This part joins a robot's two-finger gripper to its hand tube, turns in it, and houses the motor that closes the fingers; it works in rain, holds 5 kg at 175 mm ahead of the datum, which lies 0.2 mm ahead of the front bush's outer end, and takes 5 Nm of roll torque. Behind the datum it runs in bushes of 25 mm bore, at −14.2 to −0.2 and −68.5 to −56 mm, the front one with an O-ring in its outer end that seals on the part, the rear one with a thrust rib at −68.5, and a 22.2 mm drive stem enters from behind, with a 2.5 mm cross pin at −65. The 22 mm motor has its face at +2, with a 10 mm pilot, a forward screw spindle and two M2 threads on a 17 mm circle; two finger plates, 18 mm apart, bolt on with M4 at ±16 mm from the axis, 12 mm ahead, and moving bars leave room up to 30 mm from the axis and 24 mm ahead. Forty a year.

Since the part must turn in two bushes and hold a motor on the same axis, I turn it in one piece: a shank of 24.95 mm, bored to 22.2 for motor and stem, and a 44 mm head. The shank's wall is then only 1.4 mm. The load bends it most at the front bush, with 49 N × 0.18 m = 9 Nm, which makes 16 MPa on 569 mm³. Thin threads and walls still speak for 7075, anodised black.

The shank ends at −68.5 mm, against the thrust rib. A 30 mm collar covers the tube's mouth, 0.2 mm clear of the front bush, whose O-ring keeps the rain out.

Ahead of it I mill two flats on the head, which leave a tongue 18 mm thick. It spaces the plates, and its cross holes are tapped M4 for screws from both sides. The motor's M2 screws go in from the front through deep counterbores, down to a 3 mm web. Their holes and the 10.5 mm one for the pilot go through that web, so the motor's face is set in flange sealant against the rain.

The model, in CadQuery:

```python
"""Gripper body."""

import cadquery as cq

HAND_L = 324
TUBE_D = 30
ROLL_Z = 226
STEM_Z = 11
STEM_PIN = 22
STEM_COLLAR = (15, 16.5)
ROLL_BORE = 25
ROLL_RIB = 2
PALM_T = 18
PALM_SCREWS = [(16, 12), (-16, 12)]
HAND_MOTOR_SCREWS = [(8.5, 0), (-8.5, 0)]

start = ROLL_Z + STEM_Z + STEM_COLLAR[1] + ROLL_RIB - HAND_L
stem_r = (ROLL_BORE - 0.05) / 2
bore_r = 22.2 / 2
edge = 0.4

# Square edges get a lead-in.
body = (
    cq.Workplane("XZ")
    .polyline([
        (bore_r + edge, start),
        (stem_r - edge, start),
        (stem_r, start + edge),
        (stem_r, 0),
        (TUBE_D / 2 - edge, 0),
        (TUBE_D / 2, edge),
        (TUBE_D / 2, 4.5),
        (22 - edge, 4.5),
        (22, 4.5 + edge),
        (22, 20 - edge),
        (22 - edge, 20),
        (0, 20),
        (0, 2),
        (bore_r, 2),
        (bore_r, start + edge),
    ])
    .close()
    .revolve(360, (0, 0, 0), (0, 1, 0))
)

stem_pin = (
    cq.Workplane("YZ")
    .center(0, ROLL_Z + STEM_Z + STEM_PIN - HAND_L)
    .circle(2.5 / 2)
    .extrude(13, both=True)
)
palm_sides = (
    cq.Workplane("XY")
    .workplane(offset=4)
    .pushPoints([(0, s * (PALM_T / 2 + 30) / 2) for s in (1, -1)])
    .rect(60, 30 - PALM_T / 2)
    .extrude(16)
)
palm_screws = (
    cq.Workplane("XZ")
    .pushPoints(PALM_SCREWS)
    .circle(4 / 2)
    .extrude(PALM_T / 2, both=True)
)

result = (
    body.cut(stem_pin)
    .cut(palm_sides)
    .cut(palm_screws)
    .faces(">Z")
    .workplane(origin=(0, 0, 20))
    .hole(10.5)
    .pushPoints(HAND_MOTOR_SCREWS)
    .cboreHole(2.3, 4.1, 15)
)
```
